- Closes the rear end of a 16 mm pneumatic cylinder.
- Datum: rear face of the aluminium housing, X forward along the bore.
- Housing: 17 mm seat to X 4, then a cone of 30° to the axis down to the 16 mm bore.
- Held from behind by a DIN 472 circlip, whose inner face is at X 2.2.
- Sealed by an O-ring, 13.5 x 1.5, on the 16 mm bore.
- The air port opens into the bore from X 10.5, and nothing may cover it.
- Proof pressure 1.05 MPa, which pushes it back with 211 N.
- Filtered air, indoors. 4,000 a year, pushed in by hand from the rear.

A plug with a flange does the job: the circlip stops it going back, and the cone stops it going in. I turn it from 6061-T6 bar and hard anodise it.

The pilot is 15.9 mm and the flange 16.8 mm, which leaves room for the anodised layer in the bore and the seat. A 30 degree cone joins them, to match the housing, with 0.2 mm of end play so that the circlip always snaps home.

The O-ring groove is 13.6 mm in diameter and 2 mm wide. That leaves 1.2 mm for a 1.5 mm cord, a squeeze of 20 per cent. It starts 3.8 mm from the rear, which puts the ring on the true bore beyond the cone.

At 7.5 mm long the cap ends at X 9.7, 0.8 mm short of the port. The rear has a 9 mm recess, 3.5 mm deep, and 4 mm of solid metal stays in front of it.

The part in CadQuery (millimetres):

```python
"""Head cap. Origin: middle of its rear face, at X 2.2 in the housing; z points forward along the bore, as X does."""

import math
import cadquery as cq

EDGE = 0.3  # broken edges and hole mouths
LEAD_IN = 0.5
END_PLAY = 0.2  # lengthwise, between the circlip and the housing's cone
SINK_EDGE = 0.2
SEAT_D = 17
REAR_SEAT = 4
SEAT_ANGLE = 30
RING_MARGIN = 1.2
ORING_GROOVE_D = 13.6
ORING_GROOVE_W = 2
FLANGE_D, PILOT_D = 16.8, 15.9  # with room for the hard anodising
CAP_L, CAP_GROOVE_AT, CAP_RECESS_D, CAP_RECESS_DEEP = 7.5, 3.8, 9, 3.5
RING_T = 1
PILOT_CONE_L = (SEAT_D - PILOT_D) / 2 / math.tan(math.radians(SEAT_ANGLE))
FLANGE_CONE_L = (FLANGE_D - PILOT_D) / 2 / math.tan(math.radians(SEAT_ANGLE))
CAP_X = RING_MARGIN + RING_T
CAP_PILOT_FROM = REAR_SEAT + PILOT_CONE_L - END_PLAY - CAP_X

r, pilot = FLANGE_D / 2, PILOT_D / 2

groove = (
    cq.Workplane("XY", origin=(0, 0, CAP_GROOVE_AT))
    .circle(SEAT_D / 2)
    .circle(ORING_GROOVE_D / 2)
    .extrude(ORING_GROOVE_W)
)
recess = cq.Workplane("XY").circle(CAP_RECESS_D / 2).extrude(CAP_RECESS_DEEP)

cap = (
    cq.Workplane("XZ")
    .polyline([(0, 0), (r - SINK_EDGE, 0), (r, SINK_EDGE), (r, CAP_PILOT_FROM - FLANGE_CONE_L), (pilot, CAP_PILOT_FROM),
               (pilot, CAP_L - LEAD_IN), (pilot - LEAD_IN, CAP_L), (0, CAP_L)])
    .close()
    .revolve(360, (0, 0, 0), (0, 1, 0))
    .cut(groove)
    .cut(recess)
    .faces("<Z")
    .edges(cq.selectors.RadiusNthSelector(0))
    .chamfer(EDGE)
)

result = cap
```
